A robot's power and encoder leads plug into the back of its base. This part closes the opening there and carries both sockets. Datum: the wall's centre line, and the base's underside as height 0.

- The opening is 96 mm wide, from height 21 to 115.
- Round it are six M5 threads at ±57, at heights 20, 68 and 116. A 1 mm rubber gasket lies between.
- Two size 10B bulkhead sockets stand upright at ±27, height 68. Each needs a 34 x 64 mm cut-out and four M4 screws on 32 x 83 mm, turned in from outside with thread locker. A gasket lies under each socket's flange.
- The flat wall is at least 137 mm wide, from height 0 to 167.
- Plugging in pushes with about 200 N.
- IP54, welding dust.
- 300 are needed a year.

With the socket screws turned in from outside, nobody can hold nuts behind the wall, so the plate itself has to take the threads. At 4 mm it gives an M4 screw 5.7 turns. These threads run through into the box, and the thread locker seals them.

It is also stiff enough. If only the strips above and below the cut-outs carry the 200 N, they see about 40 MPa. Mild steel S235 is cheap, takes a thread well and is painted against rust.

The laser cuts the outline, both cut-outs and the six 5.5 mm screw holes in one pass. The eight M4 holes are tapped afterwards. The outline is 130 x 114 mm, with 6 mm corners. That overlaps the opening by 17 mm at the sides and 10 mm above and below, which gives the gasket a full land with its screws inside it.

The model, in CadQuery:

```python
"""Connector plate, drawn lying on its gasket face: x runs to the right as seen from outside, y is the height, and z points outward."""

import cadquery as cq


def both(size, centre=0):
    return centre - size, centre + size


def grid(across, up):
    return [(a, b) for a in across for b in up]


CLEAR = 5.5  # M5
PANEL, PANEL_CORNER = (130, 114), 6
PANEL_SPOTS = grid(both(57), (20, 68, 116))
PANEL_THICK = 4
SOCKETS = [(-27, 68), (27, 68)]  # encoders, power
SOCKET_SCREWS, SOCKET_CUTOUT = grid(both(16), both(41.5)), (17, 32)  # rectangular connector, size 10B
SOCKET_THREAD = 4
SOCKET_SPOTS = [(y + a, z + b) for y, z in SOCKETS for a, b in SOCKET_SCREWS]

cutouts = (
    cq.Workplane("XY")
    .pushPoints(SOCKETS)
    .rect(2 * SOCKET_CUTOUT[0], 2 * SOCKET_CUTOUT[1])
    .extrude(PANEL_THICK)
    .edges("|Z")
    .fillet(3)
)

panel = (
    cq.Workplane("XY")
    .center(0, 68)
    .rect(*PANEL)
    .extrude(PANEL_THICK)
    .edges("|Z")
    .fillet(PANEL_CORNER)
    .cut(cutouts)
)

holes = cq.Workplane("XY").pushPoints(PANEL_SPOTS).circle(CLEAR / 2).extrude(PANEL_THICK)
threads = cq.Workplane("XY").pushPoints(SOCKET_SPOTS).circle(SOCKET_THREAD / 2).extrude(PANEL_THICK)

result = panel.cut(holes).cut(threads)
```
